A robot's hand is tilted by a reducer at its side. This part takes the turning motion from the reducer's output to the hand.

Datum: the tilt axis, at the plane of the hand's pad. x runs toward the tool, z across it, and h outward along the axis.

1. Reducer output: a disc Ø112 with its face at h = 21. Nine M6 threads on radius 42, in three groups of three at 19° spacing; one group points away from the tool. The output is open in the middle, Ø42, with grease behind it; an O-ring in its face, Ø60 at the middle of its cord, seals on this part.
2. The reducer's case, Ø158, stands still and reaches up to h = 17. Below it, the fixed wrist has a Ø3 gauge hole in its rim at x = 0, z = -79, h = -6; at zero tilt, a like hole in this part's rim must line up with it.
3. Hand: a flat pad at h = 0, x = 85 to 130, z = ±38. M8 threads at x = 95 and 117, z = ±26; Ø6 dowels at x = 106, z = ±10.
4. From x = 130 the hand widens to Ø137 about the x axis.
5. Torque: 390 N m at peak, in both directions.
6. 150 a year; low weight helps, since it rides at the arm's end.

Output and pad lie 21 mm apart in height, with a fixed case between them that the part must turn round. I cast it in ductile iron as a disc with a thick toe, and mill it from both sides.

The disc is Ø162 and 14 thick, from h = 18 to 32, and clears the case by 1 mm. A seat 3 deep centres it on the output. The toe drops to the pad outside an 85 mm radius, 6 mm clear of the case, and ends at x = 128, just short of the hand's wider part.

The joint at the output holds by friction; the one at the pad needs its dowels too. Nine M6 screws at 15 kN give 9 × 15 × 0.15 × 0.042 = 0.85 kN m against 0.39. The pad's screws must hold the same torque about their own middle, from which each lies 28 mm: four M8 of class 12.9 at 28 kN give 4 × 28 × 0.15 × 0.028 = 0.47 kN m against 0.39. That is a margin of only 1.2, so the pad is joined clean and dry, and its screws are drawn up by torque wrench. Even so, a wrench can leave them a quarter short, at 21 kN, and they then hold only 0.35 kN m. The two dowels, 20 mm apart, must take the other 0.04: 2 kN each, or 71 MPa in shear, which plain steel pins bear. They must fit without play, and also fix the angle when the hand is refitted. All heads are sunk, so nothing sticks out at the side.

The model, in build123d:

```python
"""Tilt arm. y runs outward along the tilt axis; the plane of the hand's pad, h = 0, lies at y = 48."""

import functools
import math
from typing import NamedTuple
from build123d import *

LEAD_IN = 0.5
PITCHES = {3: 0.5, 4: 0.7, 5: 0.8, 6: 1, 8: 1.25, 10: 1.5, 12: 1.75, 16: 2, 20: 2.5}
TAP_DRILLS = {3: 2.5, 4: 3.3, 5: 4.2, 6: 5, 8: 6.8, 10: 8.5, 12: 10.2, 16: 14, 20: 17.5}
CLEARANCES = {3: 3.4, 4: 4.5, 5: 5.5, 6: 6.6, 8: 9, 10: 11, 12: 13.5}
COUNTERBORES = {4: 8, 5: 10, 6: 11, 8: 15, 10: 18, 12: 20}


class Reducer(NamedTuple):
    """A reducer with its own output bearings: lengths run from the case's mounting face toward the output."""
    flange: float
    thick: float
    pilot: float
    rear: float
    nose: float
    front: float
    carrier: float
    out: float
    bore: float
    circle: float
    ratio: float


J5_REDUCER = Reducer(158, 17, 120, 12, 124, 17, 112, 21, 42, 144, 41)
J5_SEAT_Y = 48
DISC_D, DISC_INNER, DISC_OUTER, TILT_HALF, TILT_END = 162, 66, 80, 56, 128


def on_y(y, x=0, z=0, way=1):
    return Plane((x, y, z), (0, 0, 1), (0, way, 0))


def side(y):
    """For sketches in side view, drawn as (x, z)."""
    return Plane.XZ.offset(-y)


def polar(radius, angle):
    return radius * math.cos(math.radians(angle)), radius * math.sin(math.radians(angle))


def corners(half_u, half_v, u=0, v=0):
    return [(u + a * half_u, v + b * half_v) for a, b in ((1, 1), (-1, 1), (-1, -1), (1, -1))]


def on_rim(radius, angle, y, x=0, z=0):
    """A plane on a cylinder about y that looks outward."""
    u, v = polar(1, angle)
    return Plane((x + radius * u, y, z + radius * v), (0, 1, 0), (u, 0, v))


def broken(points):
    """A closed outline with its chamfers worked in: a third number above zero is the chamfer at that corner."""
    out = []
    for before, point, after in zip([points[-1], *points], points, [*points[1:], points[0]]):
        size = point[2] if len(point) > 2 else 0
        for other in (before, after) if size > 0 else (point,):
            share = size / math.dist(point[:2], other[:2]) if size > 0 else 0
            out.append((point[0] + (other[0] - point[0]) * share, point[1] + (other[1] - point[1]) * share))
    return out


def outline(points, plane):
    """A sketch through corners (u, v); a third number is a chamfer, or a radius if it is below zero."""
    with BuildSketch(plane) as sketch:
        Polygon(*broken(points), align=None)
        for point in points:
            if len(point) > 2 and point[2] < 0:
                fillet(sketch.vertices().sort_by_distance((*point[:2], 0))[0], -point[2])
    return sketch.sketch


def turned(profile, plane=Plane.XY, mode=Mode.ADD):
    """Revolves a profile of (radius, height) about the plane's normal."""
    return revolve(outline(profile, Plane(plane.origin, plane.x_dir, -plane.y_dir)), Axis(plane.origin, plane.z_dir), mode=mode)


def slab(points, start, end, mode=Mode.ADD):
    """An outline in side view, extruded from one y to another."""
    return extrude(outline(points, side(start)), end - start, dir=(0, 1, 0), mode=mode)


class Seat(NamedTuple):
    """A bored recess that runs in from a face, with a lead-in at its mouth."""
    name: str
    face: Plane
    d: float
    depth: float
    lead_in: float = LEAD_IN

    def profile(self):
        mouth = [(self.d / 2 + self.lead_in, 0), (self.d / 2, -self.lead_in)] if self.lead_in else [(self.d / 2, 0)]
        return [(0, 0), *mouth, (self.d / 2, -self.depth), (0, -self.depth)]


class Holes(NamedTuple):
    """A pattern of like holes that run in from a face. kind: clear, tap, ream or plain; sunk: the counterbore's depth; fine: a fine thread's pitch."""
    name: str
    face: Plane
    spots: list
    kind: str
    size: float
    depth: float
    through: bool = False
    sunk: float = 0
    fine: float = 0

    @property
    def pitch(self):
        return self.fine or PITCHES.get(self.size, 0)

    @property
    def d(self):
        return CLEARANCES[self.size] if self.kind == "clear" else self.size

    @property
    def drill(self):
        return {"tap": self.size - self.fine if self.fine else TAP_DRILLS.get(self.size), "ream": self.size - (0.2 if self.size < 13 else 0.5)}.get(self.kind, self.d)

    @property
    def drill_depth(self):
        return self.depth + {"tap": 3 * self.pitch, "ream": 0.5}.get(self.kind, 0)

    def profile(self):
        mouth = [(COUNTERBORES[self.size] / 2, 0), (COUNTERBORES[self.size] / 2, -self.sunk)] if self.sunk else []
        wall = [(self.d / 2, -self.sunk), (self.d / 2, -self.depth)]
        if self.through or self.kind == "clear":
            return [(0, 0), *mouth, *wall, (0, -self.depth)]
        pilot = [(self.drill / 2, -self.depth), (self.drill / 2, -self.drill_depth)] if self.drill < self.d else []
        return [(0, 0), *mouth, *wall, *pilot, (0, -self.drill_depth - self.drill / 2 / math.tan(math.radians(59)))]

    def places(self, lift=0):
        """Where a screw's head bears in each hole."""
        return [self.face.location * Pos(u, v, lift - self.sunk) for u, v in self.spots]

    def threads(self):
        return [{"male": False, "d": self.size, "pitch": self.pitch, "from": tuple(p.position), "to": tuple((p * Pos(0, 0, -self.depth)).position)} for p in self.places()]


def zero_mark(face):
    """One of two holes, on either side of a joint, that take a two-pin gauge at its zero. They tell the motor's turn; its encoder tells the rest"""
    return Holes("zero mark", face, [(0, 0)], "plain", 3, 3)


def cutter(feature):
    with BuildPart() as tool:
        turned(feature.profile())
    return tool.part


def machine(*features):
    """Cuts seats and holes out of the part that is being built."""
    for feature in features:
        tool = cutter(feature)
        places = feature.places(feature.sunk) if isinstance(feature, Holes) else [feature.face.location]
        add([tool.moved(place) for place in places], clean=False, mode=Mode.SUBTRACT)


flipped = lambda spots: [(u, -v) for u, v in spots]
J5_MARK_ANGLE = 270
TILT_SPOTS, TILT_DOWELS = corners(26, 11, 0, 106), [(-10, 106), (10, 106)]
J5_CARRIER_SPOTS = [polar(42, group + k * 19) for group in (30, 150, 270) for k in (-1, 0, 1)]
TILT_SEAT = Seat("J5 carrier", on_y(DISC_INNER, way=-1), J5_REDUCER.carrier, J5_SEAT_Y + J5_REDUCER.out - DISC_INNER)
TILT_CARRIER_HOLES = Holes("carrier screws", on_y(DISC_OUTER), J5_CARRIER_SPOTS, "clear", 6, DISC_OUTER - DISC_INNER, sunk=6)
TILT_HAND_HOLES = Holes("hand screws", on_y(DISC_OUTER), TILT_SPOTS, "clear", 8, DISC_OUTER - J5_SEAT_Y, sunk=12)
TILT_DOWEL_HOLES = Holes("dowels", on_y(J5_SEAT_Y, way=-1), flipped(TILT_DOWELS), "ream", 6, 8)
TILT_MARK = zero_mark(on_rim(DISC_D / 2, J5_MARK_ANGLE, DISC_INNER + 5))


@functools.cache
def tilt_arm_form():
    with BuildPart() as part:
        turned([(0, DISC_INNER), (DISC_D / 2, DISC_INNER), (DISC_D / 2, DISC_OUTER, -4), (0, DISC_OUTER)], on_y(0))
        slab([(0, TILT_HALF), (TILT_END, TILT_HALF, -4), (TILT_END, -TILT_HALF, -4), (0, -TILT_HALF)], DISC_INNER, DISC_OUTER)
        with BuildSketch(side(J5_SEAT_Y)):
            with Locations((TILT_END / 2 + 20, 0)):
                RectangleRounded(TILT_END - 40, 2 * TILT_HALF, 4)
            Circle(DISC_D / 2 + 4, mode=Mode.SUBTRACT)
        extrude(amount=J5_SEAT_Y - DISC_INNER)
    return part.part


with BuildPart() as part:
    add(tilt_arm_form())
    machine(TILT_SEAT, TILT_CARRIER_HOLES, TILT_HAND_HOLES, TILT_DOWEL_HOLES, TILT_MARK)

result = part.part
```
